Where two hoses meet the coupler of a rescue tool, the joint gets dropped on asphalt and dragged through mud, and needs a soft cover. The datum is the face of the steel adaptor that the hoses screw into. The adaptor is a block of 34 × 44 mm with 14 mm corners, reaching 43 mm one way, followed by a 33.5 mm round coupler that must stay free. The other way go two 12 mm hoses, 22 mm apart along the block's longer side. Their fittings are 16.2 mm across corners and 36 mm long. The cover should stay on without tools or clamps, from -20 to 55 °C; 500 a year.

Chloroprene rubber takes the knocks and the weather, and it can hold itself on. The seat is moulded 6% smaller than the adaptor, about 32 × 41 mm, so the boot grips by its own stretch along all 43 mm of the block.

From the adaptor's face the boot goes on for 87 mm over the hoses, well past the fittings. Its room narrows to 18 × 41 mm at the mouth, which still clears the hoses, so they can flex. Because the room only narrows one way, a single core draws out at the coupler's end.

The wall is thickest round the adaptor's hose end, about 7 to 10 mm, where the steel would hit the ground. It thins to about 4 mm at the coupler's end, and to 2.5 to 3 mm at the mouth, where it has to bend with the hoses. Three 1 mm steps run round the outside. It is compression moulded.

CAD program (CadQuery, mm):

```python
"""Boot."""

import cadquery as cq

ADAPTOR = (34, 44, 14)
ADAPTOR_L = 43
BOOT_ROWS = [(87, 23, 47, 10), (58, 30, 51, 10.5), (56, 32, 53, 11), (30, 38, 56, 11.5), (28, 40, 58, 12), (2, 45, 60, 12.5),
             (0, 47, 62, 13), (-13, 48, 62, 13.5), (-ADAPTOR_L, 40, 50, 17)]  # z, width, depth, corner
BOOT_MOUTH, STRETCH = (18, 41, 8), 0.06


def lofted(rows):
    sections = [
        cq.Sketch().rect(width, depth).vertices().fillet(corner).moved(cq.Location(cq.Vector(0, 0, z)))
        for z, width, depth, corner in rows
    ]
    return cq.Workplane("XY").placeSketch(*sections).loft(ruled=True)


def boot_room():
    seat = [size * (1 - STRETCH) for size in ADAPTOR]
    return lofted([(BOOT_ROWS[0][0], *BOOT_MOUTH), (0, *seat), (-ADAPTOR_L, *seat)])


result = lofted(BOOT_ROWS).cut(boot_room())
```
